A fuse slides down into a carrier until its lower lug meets a stop. This part snaps in above the lug, keeps it there and lets it go at the press of a finger from behind. Each switch has three, or 60,000 a year.

Datum: x = 0 at the lug's centre, y = 0 at the lug's lower face, with y up, and z = 0 at the front edge of its head, with z toward the front.

- The head is 18 to 25 mm wide and up to 4 mm thick.
- A sensing spring lies within x = ±6 over the head.
- The carrier has a seat at z = −1.7, 19.4 mm wide, from y = −44.3 to −30. A 3.5 mm screw comes from behind at y = −38.5; its collar's face is at z = −11, in a 7.9 mm bore.
- Fingers reach in from behind at y = −20 to −11, over a width of 26 mm.
- In front, a window leaves room to z = 5.5.
- Releasing should take under 20 N.

One moulding in PA6-GF30 does the work of hook, spring and button. Its foot fills the carrier's seat, and a 7.5 mm boss takes the screw.

From the foot runs a flat stem, 10 mm wide, 1.7 mm thick and 10 mm long, which is the spring. Two prongs, 3 mm wide, start beyond it and pass outside the sensing spring at x = ±6.4. Their hooks sit at y = 4.3, clear of the thickest lug, and overlap its head by 1.5 mm. Sloped tips let the lug push them aside on the way in.

The button is 25 × 9 mm, hollow, and stands back to z = −15 where a finger finds it. Pressing it forward lifts the hooks. With a modulus of 5 GPa, clearing 1.5 mm takes about 11 N and strains the stem's root by 0.6 %. The tips stay behind the window.

CAD program (FreeCAD, mm):

```python
"""Fuse catch. Foot, spring stem, release button, and two prongs whose hooks drop behind the lower lug, in line with the stem.

Here the lug's lower face is at y = -35 and the front edge of its head at z = 112; x is as in the brief."""

import FreeCAD as App
import Part
from FreeCAD import Vector
import math

THIN = 2
DRAFT = 0.5
PLAY = 0.3
PILOT = 2.8
BOSS = 7.5
GRIP = 12
LINK_DROP = 1
LUG_Y = (31, 34)
LUG_SEAT, THICKEST_LUG = -LUG_Y[1] - LINK_DROP, 4
DECK = (112.5, 114.5)
CLIP_LENGTH = 13
CLIP_SLOT = 4.2
CLIPS_Y = (23, LUG_SEAT - CLIP_SLOT)
CATCH_ROOT = -65
CATCH_FOOT = -79
CATCH_Z = 110.3
CATCH_T = 1.7
CATCH_HOOK = 2
PRONG_X = (6.4, 9.4)
CATCH_SCREW = -73.5
CATCH_BOSS = 101
CATCH_FACE = LUG_SEAT + THICKEST_LUG + PLAY
CATCH_TIP = CLIPS_Y[1] + CLIP_LENGTH - PLAY
RELEASE_HALF, RELEASE_Y, RELEASE_Z = 12.5, (-55, -46), 97


def about(half, middle=0):
    return middle - half, middle + half


def outline(xs, ys, z, r=0):
    """A rectangle at level z, with its corners rounded by r."""
    (x0, x1), (y0, y1) = xs, ys
    if not r:
        return Part.makePolygon([Vector(x0, y0, z), Vector(x1, y0, z), Vector(x1, y1, z), Vector(x0, y1, z), Vector(x0, y0, z)])
    corners = [(x1 - r, y0 + r, -90), (x1 - r, y1 - r, 0), (x0 + r, y1 - r, 90), (x0 + r, y0 + r, 180)]
    arcs = []
    for x, y, start in corners:
        angles = [math.radians(start + turn) for turn in (0, 45, 90)]
        arcs.append([Vector(x + r * math.cos(a), y + r * math.sin(a), z) for a in angles])
    edges = []
    for i, arc in enumerate(arcs):
        edges.append(Part.LineSegment(arcs[i - 1][2], arc[0]).toShape())
        edges.append(Part.Arc(*arc).toShape())
    return Part.Wire(edges)


def block(xs, ys, zs, r=0):
    """A block from one level to another; it narrows on the way by the draft."""
    inset = abs(zs[1] - zs[0]) * math.tan(math.radians(DRAFT))
    end = outline((xs[0] + inset, xs[1] - inset), (ys[0] + inset, ys[1] - inset), zs[1], r - inset if r else 0)
    return Part.makeLoft([outline(xs, ys, zs[0], r), end], True, True)


def round_post(x, y, d, zs):
    """A round post from one level to another; it narrows on the way by the draft."""
    height = abs(zs[1] - zs[0])
    inset = height * math.tan(math.radians(DRAFT))
    return Part.makeCone(d / 2, d / 2 - inset, height, Vector(x, y, zs[0]), Vector(0, 0, zs[1] - zs[0]))


back, front = DECK
foot = Part.makeBox(2 * PRONG_X[1], CATCH_ROOT - CATCH_FOOT, front - CATCH_Z, Vector(-PRONG_X[1], CATCH_FOOT, CATCH_Z))
stem = Part.makeBox(10, RELEASE_Y[0] + 1 - CATCH_ROOT, CATCH_T, Vector(-5, CATCH_ROOT, CATCH_Z))
release = block(about(RELEASE_HALF), RELEASE_Y, (back, RELEASE_Z), r=1)
release = release.cut(block(about(RELEASE_HALF - THIN), (RELEASE_Y[0] + THIN, RELEASE_Y[1] - THIN), (back, RELEASE_Z + THIN)))

root, knee, hook = RELEASE_Y[1] - 1.8, LUG_SEAT - 1.5, back - CATCH_HOOK
profile = [(root, CATCH_Z), (knee, CATCH_Z), (knee, back), (CATCH_FACE, back), (CATCH_FACE, hook), (CATCH_FACE + 0.6, hook),
           (CATCH_TIP, back + PLAY), (CATCH_TIP, front), (root, front), (root, CATCH_Z)]
prong = Part.Face(Part.makePolygon([Vector(PRONG_X[0], y, z) for y, z in profile]))
prong = prong.extrude(Vector(PRONG_X[1] - PRONG_X[0], 0, 0))
other_prong = prong.mirror(Vector(0, 0, 0), Vector(1, 0, 0))

boss = round_post(0, CATCH_SCREW, BOSS, (CATCH_Z, CATCH_BOSS))
pilot = round_post(0, CATCH_SCREW, PILOT, (CATCH_BOSS, CATCH_BOSS + GRIP))

catch = foot.multiFuse([stem, release, prong, other_prong, boss]).removeSplitter()
result = catch.cut(pilot)
Part.show(result)
```
